Each of the two motors at the base of a robot's arm needs a closed cover against rain, hose and knocks. The cover slides over a spigot of 77.95 mm diameter and 9 mm length on the motor's 86 mm neck, which has three M3 threads round it, 120 degrees apart and 4.5 mm from the shoulder where the cover stops. From that shoulder the motor, brake and encoder reach to 73 mm, at most 76 mm across and, from 49 mm on, at most 50, and their lead must leave sideways near the encoder through an M12 gland that goes 8 mm deep, 30 degrees clockwise from one of the threads as seen from the encoder's end; the folded arm passes above, so stay within 55 mm of the motor's axis. A hundred are needed each year.

Everything inside is round, so the cover is a turned cup of 6061-T6. Two chuckings finish it, and a jig places the cross holes.

It is 86 mm across, flush with the neck, and 88 long. The 78 mm bore slides over the spigot with 0.05 mm of play, and sealant closes the joint. The wall is 4 mm thick. Under the flat for the gland 3.2 mm of it are left, which gives the M12 x 1.5 thread more than two turns. The end is 3 mm thick and stands 12 mm behind the encoder, so the wires can bend there.

The gland's hole lies 69 mm from the open end. A piloted cutter sinks a flat round it, 20 mm across and 0.8 mm deep. Without the flat, the round wall would fall away by 0.6 mm at 7 mm to either side of the hole's middle, and the collar alone wouldn't keep out a hose. The round wall leaves the flat 16.5 mm wide, so the seal under the collar, which is 15 mm across its flats, lies on metal all round. The gland's inner end comes to 34.2 mm from the axis, clear of the brake. Three 3.4 mm holes near the rim take the screws. The closed end has a 3 mm chamfer, and a shallow groove runs round the outside.

The part in FreeCAD (millimetres):

```python
"""Motor can."""

import math
import FreeCAD as App
import Part
from FreeCAD import Vector

X = Vector(1, 0, 0)
Z = Vector(0, 0, 1)


def polar(r, angle):
    return r * math.cos(math.radians(angle)), r * math.sin(math.radians(angle))


CLEAR = {2: 2.4, 3: 3.4, 4: 4.5, 5: 5.5, 6: 6.6, 8: 9}
LEAD_IN = 0.5
CAN_D = 86
CAN_L = 88
CAN_GLAND = 69
GLAND_FLAT = (20, 0.8)  # diameter and depth of the spot face under the gland's collar
CAN_BOLTS = (30, 150, 270)


def turned(*profile):
    """Revolves (diameter, z) about Z; a third number chamfers that corner."""
    points, at = [], [Vector(p[0] / 2, 0, p[1]) for p in profile]
    for k, p in enumerate(profile):
        if len(p) > 2:
            for j in (k - 1, (k + 1) % len(at)):
                points.append(at[k] + (at[j] - at[k]).normalize() * p[2])
        else:
            points.append(at[k])
    face = Part.Face(Part.makePolygon(points + [points[0]]))
    return face.revolve(Vector(0, 0, 0), Z, 360)


def drill(d, point, out, depth):
    """A cutter that starts at a point and goes in against out."""
    return Part.makeCylinder(d / 2, depth, point, out * -1)


def round_can(r, z):
    return [(Vector(*polar(r, a), z), Vector(*polar(1, a), 0)) for a in CAN_BOLTS]


can = turned((CAN_D - 8, 0, LEAD_IN), (CAN_D, 0, LEAD_IN), (CAN_D, 13), (CAN_D - 1.2, 13), (CAN_D - 1.2, 16), (CAN_D, 16), (CAN_D, CAN_L, 3), (0, CAN_L), (0, CAN_L - 3), (CAN_D - 8, CAN_L - 3))
for at, out in round_can(CAN_D / 2, 4.5):
    can = can.cut(drill(CLEAR[3], at, out, 6))
can = can.cut(drill(GLAND_FLAT[0], Vector(CAN_D / 2 + 1, 0, CAN_GLAND), X, 1 + GLAND_FLAT[1]))  # the cutter starts 1 mm outside the wall
can = can.cut(drill(12, Vector(CAN_D / 2, 0, CAN_GLAND), X, 8))

result = can.removeSplitter()
Part.show(result)
```
